A two-wheeled robot of 500 g leans forward on this piece, which slides over wood, tile and short carpet. It hangs under a deck 3.2 mm thick, whose underside is 22.2 mm above the floor before the tyres and shafts settle by about half a millimetre. The wheels must keep nearly all the weight. The deck offers a slot of 11 x 3.5 mm, lengthwise to the travel, and a second of 3.4 x 3.5 mm centred 9.5 mm behind it. A spare slot of 11 x 3.5 mm, in line with both, is centred 19 mm behind the first. When the robot meets a door sill, up to 5 N pushes the lower end to the rear. Pupils fit it without tools; 3,000 a year.

It should just touch the floor after settling, so it is 21.8 mm high and starts with a 0.4 mm gap. It is laser-cut from 3.2 mm ABS, which fits the slots and is springy enough for snap prongs.

The sill decides the shape. A push of 5 N at the tip tries to lever the piece out of the deck. A heel reaches 16 mm behind the prongs' middle, but its last 2.5 mm lie under the spare slot. So it bears on that slot's front edge, at 13.5 mm, and holds the prongs' pull to 5 × 21.8 / 13.5 = 8 N. A rigid key stands in the second slot with 0.1 mm of play at each end, less than the prongs' 0.15 mm, so it takes the lengthwise push first.

The plate narrows to a short sole, with corners rounded to 4.4 mm so that it slides over small edges. It runs on a 3.2 mm wide edge, which will wear on rough floors.

CAD program (OpenSCAD, mm):

```openscad
// Front skid.

$fn = 96;

SHEET = 3.2;  // 1/8 inch ABS, grained on one face
SKID_TOE = 10;
SKID_NECK = 5;
SKID_TIP_R = 4.4;
SKID_PRONG = 3.3;
SKID_HEEL = 16;  // bears under the deck, as far as the spare slot at 13.5, when the tip meets a sill
SKID_SOLE = [0.6, 7];
FRONT_SKID_H = 21.8;  // meets the floor as the tyres and journals settle
FIT = 0.15;  // play a side in laser-cut slots
SLOT_L = 11;
PRONG_W = 2.4;
PRONG_HOOK = 0.5;
PRONG_WAIST = 1.8;
TENON_H = 2.6;
LATCH_PLAY = 0.3;
RELIEF_W = 1.6;
RELIEF_DEEP = 6;
KEY_AT = 9.5;
KEY_L = 3.2;
KEY_LEAD = 0.4;

// Two hooked prongs and their tenon, which stand on an edge along x; the prongs pass through a deck and rise out beyond their hooks.
module prongs(out) {
    back = SLOT_L / 2 - FIT;
    neck = SHEET + LATCH_PLAY;
    barb = SLOT_L / 2 + PRONG_HOOK;
    front = back - PRONG_W;
    waist = back - PRONG_WAIST;
    tip = neck + out;
    for (side = [0, 1])
        mirror([side, 0, 0])
            polygon([
                [waist, 0], [back, 0], [back, neck], [barb, neck], [barb, neck + 0.6],
                [back - 0.4, tip], [front + 0.2, tip], [front, tip - 0.4],
                [front, neck + 0.3], [waist, neck - 0.3]
            ]);
    tenon = waist - RELIEF_W;
    translate([-tenon, 0])
        square([2 * tenon, TENON_H]);
}

// The cuts on both sides of each prong, which let it spring.
module reliefs(deep = RELIEF_DEEP) {
    prong_at = (SLOT_L - 2 * FIT - PRONG_WAIST) / 2;
    cut_at = (PRONG_WAIST + RELIEF_W) / 2;
    for (x = [-prong_at, prong_at], dx = [-cut_at, cut_at])
        translate([x + dx, 0])
            hull()
                for (y = [-1, 1])
                    translate([0, y * (deep - RELIEF_W / 2)])
                        circle(d = RELIEF_W);
}

// The rigid tenon beside a pair of prongs.
module key() {
    translate([KEY_AT, 0])
        polygon([
            [-KEY_L / 2, 0], [KEY_L / 2, 0],
            [KEY_L / 2, TENON_H - KEY_LEAD], [KEY_L / 2 - KEY_LEAD, TENON_H],
            [-KEY_L / 2 + KEY_LEAD, TENON_H], [-KEY_L / 2, TENON_H - KEY_LEAD]
        ]);
}

height = FRONT_SKID_H;

sole = [for (x = SKID_SOLE) [x, -height]];
neck = [[SKID_HEEL, -SKID_NECK], [-SKID_TOE, -SKID_NECK]];

// The skid's body, rounded at the sole and neck and square along its top edge.
module outline() {
    intersection() {
        offset(r = SKID_TIP_R)
            offset(delta = -SKID_TIP_R)
                polygon([
                    sole[0], sole[1], neck[0],
                    [SKID_HEEL, 2 * SKID_TIP_R], [-SKID_TOE, 2 * SKID_TIP_R], neck[1]
                ]);
        translate([-SKID_TOE - 1, -height - 1])
            square([SKID_TOE + SKID_HEEL + 2, height + 1]);
    }
}

linear_extrude(height = SHEET)
    union() {
        difference() {
            outline();
            reliefs();
        }
        prongs(SKID_PRONG);
        key();
    }
```
